Please design the fixed foot of a floor-mounted robot arm; we build 400 a year. Heights are from the floor, radii from the vertical first axis.

The first joint's reducer stands on its Ø300 output face at height 160, held by twelve M16 on Ø250 and clocked by a Ø8 dowel. Its Ø360 body turns above that, and a Ø440 flange starts at 220. Used grease leaves the output face at radius 125 and must reach the outside. A 20 mm cable bundle rises on the axis. Inside the foot, its clamp needs an M10 thread, and the earths need three M6, two of them 84 mm apart.

Two panel sockets, each 154 x 57 mm with its lever and 64 mm apart, and a 138 x 60 mm battery case need access from the sides. A zero-mark bracket needs a flat at height 158, radius 241.

M20 anchors hold the foot inside 650 x 650 mm. Allow 12 kN m tilting, about 17 kN m in a crash, and 6.7 kN m twisting. The 826 kg robot is also lifted here. Dusty cell, IP54.

The foot must be stiff, hollow and open at two sides, so I cast it in ductile iron in sand and mill the working faces. One core forms the cable room and both windows. It also leaves the room open underneath, about Ø384, and bare iron on the floor would let dust and water in there. For IP54 the foot is therefore set down on an unbroken bead of sealant close round this opening, inside the anchors. The bead is laid anew whenever the foot has been lifted.

A drum about 444 mm across carries a 25 mm deck. Twelve M16 screws pass up through the deck into the reducer. The drum stops at 216 mm, 4 mm below the turning flange, and its well leaves 12 mm round the reducer body.

The foot is 550 x 560 mm and 32 mm thick, with eight M20 holes. For forward tilting, the four rear bolts act about 0.5 m from the front edge: 12 kN m / (4 × 0.5 m) = 6 kN each. A crash makes that about 8.5 kN.

The sockets get a flat in a notch of the foot, which keeps them inside its outline. The battery window opens in a flat-faced box whose top takes the zero-mark bracket. Sand casting can leave that top a millimetre or more off its height, so it is cast 3 mm higher, at 161, and milled to 158 under the bracket. A drilled way through the deck brings grease to a plug outside. Four M20 threads in the foot take eyebolts.

The part in CadQuery (millimetres):

```python
"""Base."""

import math
import cadquery as cq

HEADING = -90
TURRET = cq.Location((0, 0, 0), (0, 0, 1), HEADING)
DRAFT = math.tan(math.radians(1.5))
STOCK = 3  # on cast faces that are machined
SPOT = 2  # depth of a spot face
LEAD_IN = 0.8
TIGHT = 0.02  # added to the dowel's nominal size for the width of its slot
DRILL_POINT = 140
PITCH = {4: 0.7, 5: 0.8, 6: 1, 8: 1.25, 10: 1.5, 12: 1.75, 16: 2, 20: 2.5}
TAP_DRILL = {4: 3.3, 5: 4.2, 6: 5, 8: 6.8, 10: 8.5, 12: 10.2, 16: 14, 20: 17.5}
CLEARANCE = {4: 4.5, 5: 5.5, 6: 6.6, 8: 9, 10: 11, 12: 13.5, 16: 17.5, 20: 22}
HEAD = {4: 7, 5: 8.5, 6: 10, 8: 13, 10: 16, 12: 18, 16: 24}  # ISO 4762
POST_THREAD = 10
DOWEL = 8


def pos(x, y, z=0):
    return cq.Location((x, y, z))


def facing(way, x=0, y=0, z=0):
    """A place whose z looks along one axis of its link."""
    normal = tuple(float(way[0] + "1") * (way[1] == axis) for axis in "XYZ")
    return cq.Location(cq.Plane((x, y, z), (0, 1, 0) if way[1] == "X" else (1, 0, 0), normal))


def polar(radius, angle):
    return radius * math.cos(math.radians(angle)), radius * math.sin(math.radians(angle))


def circle_of(at, diameter, count):
    """Places on a bolt circle, straddling the axes."""
    return [at * pos(*polar(diameter / 2, (180 + 360 * k) / count)) for k in range(count)]


def oblong(x0, x1, y0, y1, radius=0):
    return [(x0, y0, radius), (x1, y0, radius), (x1, y1, radius), (x0, y1, radius)]


def corners(points):
    """For each corner (x, y, radius) of a polygon: where its round begins, its middle and its end."""
    spots, out = [cq.Vector(*p[:2]) for p in points], []
    for k, (here, point) in enumerate(zip(spots, points)):
        radius = point[2] if len(point) > 2 else 0
        back, on = (spots[k - 1] - here).normalized(), (spots[(k + 1) % len(spots)] - here).normalized()
        half = math.acos(max(-1, min(1, back.dot(on)))) / 2
        run = radius / math.tan(half)
        middle = here + (back + on).normalized() * (radius / math.sin(half) - radius) if radius else None
        out.append((here + back * run, middle, here + on * run))
    return out


def outline(points, at=cq.Location()):
    """A closed wire through corners (x, y) or (x, y, radius)."""
    rounds = corners(points)
    last = rounds[-1][2]
    wire = cq.Workplane(cq.Plane(at)).moveTo(last.x, last.y)
    for start, middle, end in rounds:
        if (start - last).Length > 1e-6:
            wire = wire.lineTo(start.x, start.y)
        if middle is not None:
            wire = wire.threePointArc((middle.x, middle.y), (end.x, end.y))
        last = end
    return wire.close()


def inset(points, by):
    """A counterclockwise polygon with its sides moved inward."""
    spots, out = [cq.Vector(*p[:2]) for p in points], []
    for k, (here, point) in enumerate(zip(spots, points)):
        a, b = (here - spots[k - 1]).normalized(), (spots[(k + 1) % len(spots)] - here).normalized()
        moved = here + cq.Vector(-a.y - b.y, a.x + b.x) * (by / (1 + a.dot(b)))
        radius = point[2] if len(point) > 2 else 0
        out.append((moved.x, moved.y, radius and radius - by * math.copysign(1, a.cross(b).z)))
    return out


def pad(points, low, high, at=cq.Location()):
    """Extrudes an outline between two heights of a place."""
    return outline(points, at * pos(0, 0, low)).extrude(high - low)


def drafted(points, low, high):
    """Extrudes an outline upward from the parting, with draft."""
    bottom = outline(points, pos(0, 0, low)).val()
    top = outline(inset(points, (high - low) * DRAFT), pos(0, 0, high)).val()
    return cq.Workplane(obj=cq.Solid.makeLoft([bottom, top], True))


def turn(profile, at=cq.Location()):
    """Revolves corners (radius, height) or (radius, height, round) about the z of a place."""
    upright = at * cq.Location((0, 0, 0), (1, 0, 0), 90)
    return outline(profile, upright).revolve(360, (0, 0), (0, 1))


def seat(at, diameter, depth):
    """A bore below a face, with its lead-in."""
    r = diameter / 2
    return turn([(0, -depth), (r, -depth), (r, -LEAD_IN), (r + LEAD_IN, 0), (0, 0)], at)


def drill(places, size, depth, thread=0, thread_depth=0, sink=0, sink_depth=0, point=DRILL_POINT):
    """A group of holes, each with its counterbore, thread and drill point."""
    steps = [(d / 2, z) for d, z in ((sink, sink_depth), (thread, thread_depth), (size, depth)) if d]
    profile, top = [(0, 0)], 0
    for r, z in steps:
        profile += [(r, -top), (r, -z)]
        top = z
    profile.append((0, -top - size / 2 / math.tan(math.radians(point / 2))))
    tool = cq.Workplane("XZ").polyline(profile).close().revolve(360, (0, 0), (0, 1)).val()
    return cq.Compound.makeCompound([tool.moved(place) for place in places])


def tapped(places, size, depth, sink=0, sink_depth=0):
    return drill(places, TAP_DRILL[size], depth + 3 * PITCH[size], size, depth, sink, sink_depth)


def ports(places, depth, thread_depth):
    """Grease and gas ports, M10x1 to DIN 3852."""
    return drill(places, 9, depth + 3, 10, thread_depth)


def clear(places, size, depth, sink_depth):
    return drill(places, CLEARANCE[size], depth, sink=math.ceil(HEAD[size] * 1.1), sink_depth=sink_depth)


def dowel_slot(at, size=DOWEL, depth=10):
    """What a pilot or a first dowel centres, a dowel in a slot only clocks. The slot lies along x, which points to that centre"""
    half, length = (size + TIGHT) / 2, size + 3
    return pad(oblong(-length / 2, length / 2, -half, half, size / 2 - 0.1), -depth, 0, at)


J1_REDUCER = {"length": 98, "carrier": 300, "carrier_bolts": (250, 12, 16)}
PILOT = 3
TURRET_BOTTOM = 258


def carrier_bolts(reducer, at):
    return circle_of(at, *reducer["carrier_bolts"][:2])


def carrier_dowel(reducer, at):
    """Clocks a link to its carrier"""
    return at * pos(-reducer["carrier_bolts"][0] / 2, 0)


SOCKET_FLAT, NOTCH_HALF = 240, 136  # the sockets sit on a flat at the drum's rear, in a notch of the foot
FOOT, FOOT_HEIGHT = oblong(-245, 305, -280, 280, 12), 32
NOTCH = [(NOTCH_HALF, 280, 6), (NOTCH_HALF, SOCKET_FLAT - 6, 4), (-NOTCH_HALF, SOCKET_FLAT - 6, 4), (-NOTCH_HALF, 280, 6)]
DRUM_RADIUS, DRUM_HEIGHT, DRUM_WALL = 222, 216, 30
DECK_UNDER, DECK_SEAT, DECK_HOLE = 135, TURRET_BOTTOM - J1_REDUCER["length"], 100
WELL_RADIUS = 192
BOX_FACE, BOX_HALF, BOX_HEIGHT = 249, 126, 158
INDEX_X = -241
BATTERY_FACE = facing("-X", -BOX_FACE, 0, 82)
SOCKET_FACE = facing("+Y", 0, SOCKET_FLAT, 78)
BATTERY_WINDOW, SOCKET_WINDOW = oblong(-90, 90, -46, 42, 10), oblong(-108, 108, -54, 54, 8)
EARTH_LUG, EARTH_LEDGE, EARTH_BAR_SCREWS = BATTERY_FACE * pos(74, -30, -44), SOCKET_FACE * pos(-94, 0, -20), (-42, 42)
J1_DRAIN, J1_DRAIN_MOUTH = facing("+X", DRUM_RADIUS - 1, 0, (DECK_UNDER + DECK_SEAT) / 2), pos(J1_REDUCER["carrier_bolts"][0] / 2, 0, DECK_SEAT)
FLOOR_BOLTS, FLOOR_SPOT = [pos(x, s * y, FOOT_HEIGHT) for x, y in ((-212, 185), (-170, 245), (230, 245), (272, 185)) for s in (1, -1)], 42
CLAMP_OFFSET = 28
BASE_POST = facing("-Z", CLAMP_OFFSET, 88, DECK_UNDER)
BASE_HOLES = {
    "floor": drill(FLOOR_BOLTS, CLEARANCE[20], FOOT_HEIGHT + 4),
    "bolt faces": drill(FLOOR_BOLTS, FLOOR_SPOT, SPOT, point=180),
    # For four eyebolts DIN 580 M20 of 1,200 kg each, slung from a spreader. Folded to J1 90, J2 -90 and J3 75, the robot has its centre of gravity between them
    "eyebolts": tapped([pos(x, y, FOOT_HEIGHT) for x, y in ((-120, -248), (180, -248), (-216, 250), (276, 250))], 20, FOOT_HEIGHT + 6, FLOOR_SPOT, SPOT),
    "drain": ports([J1_DRAIN], 97, 12),
    "drain mouth": drill([J1_DRAIN_MOUTH], 9, 14),
    "carrier": clear(carrier_bolts(J1_REDUCER, facing("-Z", z=DECK_UNDER)), 16, 32, SPOT),
    "dowel": dowel_slot(carrier_dowel(J1_REDUCER, TURRET * pos(0, 0, DECK_SEAT))),
    "battery plate": tapped([BATTERY_FACE * pos(x, y) for x in (-108, 108) for y in (-60, 60)], 6, 14),
    "socket plate": tapped([SOCKET_FACE * pos(x, y) for x in (-112, -40, 40, 112) for y in (-67, 67)], 6, 14),
    "index": tapped([pos(INDEX_X, y, BOX_HEIGHT) for y in (-16, 16)], 6, 14),
    "post": tapped([BASE_POST], POST_THREAD, 29, 26, SPOT),
    "earth": tapped([EARTH_LUG], 6, 12, 20, SPOT),
    "earth bar": tapped([EARTH_LEDGE * pos(0, y) for y in EARTH_BAR_SCREWS], 6, 16, 15, SPOT),
}


def base_room():
    """The core under the deck, with its windows and prints."""
    inside = DRUM_RADIUS - DRUM_WALL
    return (
        turn([(0, -40), (inside - 2, -40), (inside, -STOCK), (inside - 4, DECK_UNDER, 14), (0, DECK_UNDER)])
        .union(pad(BATTERY_WINDOW, -147, STOCK + 2, BATTERY_FACE))
        .union(pad(SOCKET_WINDOW, -147, STOCK + 2, SOCKET_FACE))
        .cut(pad(oblong(-13, 30, -30, 13, 5), -26, 0, EARTH_LUG))
        .cut(pad(oblong(-30, 11, -60, 60), -30, 0, EARTH_LEDGE))
    )


def base_casting():
    floor, hole = DECK_SEAT + PILOT, DECK_HOLE / 2
    casting = turn([(0, 0), (DRUM_RADIUS + 2, 0), (DRUM_RADIUS - 3, DRUM_HEIGHT, 3), (WELL_RADIUS + 2, DRUM_HEIGHT, 3), (WELL_RADIUS, floor, 6), (0, floor)])
    for face, way, top in ((BOX_FACE, "+X", BOX_HEIGHT + STOCK), (SOCKET_FLAT, "-Y", BOX_HEIGHT)):
        sides = [(-BOX_HALF - 2, -STOCK), (BOX_HALF + 2, -STOCK), (BOX_HALF - 2, top, 10), (2 - BOX_HALF, top, 10)]
        casting = casting.union(pad(sides, -face - STOCK, -150, facing(way)))
    casting = casting.union(drafted(FOOT[:3] + NOTCH + FOOT[3:], -STOCK, FOOT_HEIGHT))
    # the long arc where the drum meets the foot
    casting = (
        casting.edges("%CIRCLE")
        .filter(lambda e: e.radius() > DRUM_RADIUS - 3 and e.Length() > 150 and abs(e.Center().z - FOOT_HEIGHT) < 1)
        .fillet(8)
    )
    return casting.cut(base_room()).cut(turn([(0, DECK_UNDER - 1), (hole, DECK_UNDER - 1), (hole + 1, floor), (0, floor)]))


base = (
    base_casting()
    # the underside is set down on a bead of sealant round the room's opening
    .intersect(cq.Workplane(origin=(-BOX_FACE, 0, 0)).box(600, 600, 300, centered=(False, True, False)))
    .cut(seat(pos(0, 0, DECK_SEAT + PILOT), J1_REDUCER["carrier"], PILOT))
    .cut(pad(oblong(-BOX_HALF - 4, BOX_HALF + 4, -100, 100), 0, 2 * STOCK, SOCKET_FACE))
    .cut(pad(oblong(INDEX_X - 20, INDEX_X + 14, -36, 36, 10), BOX_HEIGHT, BOX_HEIGHT + 2 * STOCK))  # the zero-mark bracket's flat
)
for holes in BASE_HOLES.values():
    base = base.cut(holes)

result = base
```
